Three parallel bars, 82.55 mm apart on edge, carry 600 A down an indoor panelboard. One shape must fit all.

- Datum: the middle support's centre; lengths toward the feeder, heights away from the wall.
- Insulators clamp both faces at 0, ±355.6 and ±538.5 mm, with 19.7 mm noses in the bar.
- Small joints: M6 carriage bolts, 31 mm high, every 34.925 mm from -279.4 to 244.5.
- Large joints: the same with M8, in threes 46 mm apart, centred at -366.7 and -506.4.
- Feeder lug, 74 mm long, centred at 659: two 14.3 mm holes 44.45 mm apart, 14 mm high.
- A laminate brace, bolted across the far ends of the three lugs at 696, ties them together, so that their fault forces cancel.
- Keep 25.4 mm from the steel back at -59 mm high, from cross supports at -45 mm (544 to 617 mm either way), and from other phases' straps at 72 mm.
- An earthed steel tray lies over the bars, 59 mm high, from 332.5 to 592.5 mm; a 0.8 mm insulating liner covers its underside.
- An 88 kA fault loads each bar sideways with 14.4 N/mm. Joints may rise 65 K.
- 3,000 a year.

The fault decides the section, not the 600 A. Between the back and the straps, 59 + 72 - 2 x 25.4 = 80.2 mm of height is free, so the bar is 80 mm high and 8 mm thick. Under the tray its top edge has only 11.7 mm of air, not 25.4, and relies on the liner: the bars must not be live without it.

The worst section is at the middle support, where a 20 mm insulator hole and a 6.5 mm bolt square line up: 8²/6 x 53.5 = 571 mm³. The moment there is about 172 N m, an estimate still to be tested, which gives 301 MPa. Hard copper may go to 375; half-hard only to 270. This counts on the lug brace: without it, the 157.5 mm beyond the last support would put 179 N m on 485 mm³ there, or 368 MPa.

Near both ends the lower edge steps up 14.5 mm, 26 mm clear of the cross supports. At the outer supports 8 x 45.5 = 364 mm² remain, or 1.65 A/mm².

Every bar has all 16 small and six large squares, so the three are interchangeable. The large squares are 8.8 mm wide: an M8 neck to DIN 603 may measure 8.58 mm and would jam in 8.5 mm. The bar is laser-cut, ground on both faces and silver plated at its joints.

CAD program (build123d, mm):

```python
"""Phase bar. Origin: the lower edge of its left face, 33.5 below the middle support's centre; +y is toward the feeder.

BAR_LOW and the sizes named _Z are heights from the wall, where that centre is 66 high."""

from build123d import *

PITCH = 34.925  # one pole space, 1 3/8 in
BAR_T, BAR_H, BAR_LOW = 8, 80, 32.5  # sized for the 88 kA fault
BAR_FROM, BAR_TO = -580, 696  # from the middle support
BAR_STEP_Y, BAR_STEP, BAR_STEP_R = 521, 14.5, 4  # the lower edge steps up to keep 25.4 from the cross supports
BOLT_Z = 97
STRAP_BOLT_D = 6
HEAVY_BOLT_D = 8
NECK_PLAY, HEAVY_NECK_PLAY = 0.5, 0.8  # an M8 neck may measure 8.58
SUPPORT_Z, SUPPORTS = 66, (-538.5, -355.6, 0, 355.6, 538.5)
NEST_D = 20
KIT_ROWS = (5, 2, -1, -4, -7)
C_ROWS = [k - 1 for k in KIT_ROWS[1:]]
HEAVY_PITCH = 46
HEAVY_ROWS = {-1: -10.5, 1: -14.5}  # the middle bolt of each three of large joints, in pole spaces
LUG_Y = 659
LUG_Z = 80
NEMA_HOLE, NEMA_PITCH = 14.3, 44.45
TAP_ROW = 7  # the last small joint toward the feeder, in pole spaces

heavy = [k * PITCH + i * HEAVY_PITCH for k in HEAVY_ROWS.values() for i in (-1, 0, 1)]
with BuildPart() as bar:
    with BuildSketch(Plane.YZ) as outline:
        Rectangle(2 * BAR_STEP_Y, BAR_H, align=(Align.CENTER, Align.MIN))
        with Locations((BAR_FROM, BAR_STEP)):
            Rectangle(BAR_TO - BAR_FROM, BAR_H - BAR_STEP, align=Align.MIN)
        fillet(outline.vertices().filter_by_position(Axis.X, -BAR_STEP_Y - 1, BAR_STEP_Y + 1), BAR_STEP_R)
        with Locations(*[(y, SUPPORT_Z - BAR_LOW) for y in SUPPORTS]):
            Circle(NEST_D / 2, mode=Mode.SUBTRACT)
        with Locations(*[(k * PITCH, BOLT_Z - BAR_LOW) for k in range(min(C_ROWS), TAP_ROW + 1)]):
            Rectangle(STRAP_BOLT_D + NECK_PLAY, STRAP_BOLT_D + NECK_PLAY, mode=Mode.SUBTRACT)  # necks of DIN 603 carriage bolts
        with Locations(*[(y, BOLT_Z - BAR_LOW) for y in heavy]):
            Rectangle(HEAVY_BOLT_D + HEAVY_NECK_PLAY, HEAVY_BOLT_D + HEAVY_NECK_PLAY, mode=Mode.SUBTRACT)
        with Locations(*[(LUG_Y + s * NEMA_PITCH / 2, LUG_Z - BAR_LOW) for s in (-1, 1)]):
            Circle(NEMA_HOLE / 2, mode=Mode.SUBTRACT)  # NEMA two-hole pad
    extrude(amount=BAR_T)

result = bar.part
```
